Four lamps on a circuit board show a drone's battery level through holes in its cover. One piece is to bring their light to the surface. Heights are in mm above the board's top face; positions run rearward from the first lamp.

- Lamps lie in a row at 0, 3, 6 and 9. Leave 1 mm above the board for them.
- The cover has a 1.4 hole over each lamp. Its outer face slopes: 11.1, 10.65, 10.2 and 9.75 high at the four holes. It is 1.2 thick.
- Light ends must stay below the outer face, so that nothing rubs them.
- Each lamp must read separately from its neighbours.
- An antenna crosses behind the row, its near side at 11.6.
- The piece is fixed to the cover before the cover goes on.
- We need 60,000 a year.

Clear PC, moulded lying flat in a polished tool, carries the light. Four rods 2.2 mm across start 1.2 mm above the board, with 0.8 mm of air between them to keep the lamps apart.

Each rod steps down to 1.2 mm to enter its 1.4 mm hole. The step sits 0.35 mm below the cover's inner face, which leaves room for glue, and the tip ends 0.5 mm below the outer face. Because the cover slopes, the rods differ in length, from 9.4 mm at the front to 8.05 mm at the rear.

A web 1 mm thick and 2.5 mm high joins them, so there is one piece to place instead of four. It is thinner than the rods, which limits the light that crosses. The last rod ends 1.5 mm short of the antenna.

The part in FreeCAD (millimetres):

```python
"""Light guide, in the drone's coordinates: the board's top face is at z = 30.6, the first lamp at y = 46, and +y runs rearward."""

import FreeCAD as App
import Part
from FreeCAD import Vector

WALL = 1.2
BACK = [(-69, 19.6, (19.4, 30.5), (16.6, 34.6), (13.6, 36.0), 36.3, 0),
        (-58, 20.9, (20.7, 31.0), (17.0, 35.4), (12.6, 37.8), 38.2, 0),
        (-43, 22.3, (22.1, 32.0), (18.0, 36.4), (11.0, 39.8), 40.4, 0),
        (-27, 22.5, (22.3, 33.0), (16.0, 38.6), (9.4, 41.6), 42.3, 0),
        (-12, 22.5, (22.3, 33.0), (15.0, 40.4), (7.6, 43.0), 43.7, 0),
        (3, 22.5, (22.3, 33.0), (15.0, 41.4), (6.5, 43.7), 44.5, 0.2),
        (19, 22.5, (22.3, 33.0), (15.0, 41.6), (6.5, 43.2), 44.3, 0.45),
        (33, 22.5, (22.3, 33.0), (15.5, 39.8), (6.5, 42.0), 43.2, 0.45),
        (46, 22.4, (22.2, 33.0), (16.5, 38.6), (6.5, 40.7), 41.7, 0.35),
        (58, 21.2, (21.0, 33.0), (15.5, 37.6), (6.5, 39.1), 39.9, 0.2),
        (71, 18.5, (18.3, 31.5), (14.0, 35.2), (6.5, 36.7), 37.3, 0)]
LAMP_Y, LAMP_PITCH, LAMP_D = 50.5, 3, 1.4
GUIDE_Z, GUIDE_D = 31.8, 2.2
LAMPS_Y = [LAMP_Y + LAMP_PITCH * (k - 1.5) for k in range(4)]


def cover_height(y):
    """The back's centre line over the lamps."""
    (y0, *_, z0, _), (y1, *_, z1, _) = BACK[-3:-1]
    return z0 + (z1 - z0) * (y - y0) / (y1 - y0)


part = Part.makeBox(1, 3 * LAMP_PITCH, 2.5, Vector(-0.5, LAMP_Y - 1.5 * LAMP_PITCH, GUIDE_Z + 2))
for y in LAMPS_Y:
    base = Vector(0, y, GUIDE_Z)
    part = part.fuse(Part.makeCylinder(GUIDE_D / 2, cover_height(y) - WALL - 0.35 - GUIDE_Z, base))
    part = part.fuse(Part.makeCylinder(LAMP_D / 2 - 0.1, cover_height(y) - 0.5 - GUIDE_Z, base))

result = part.removeSplitter()
Part.show(result)
```
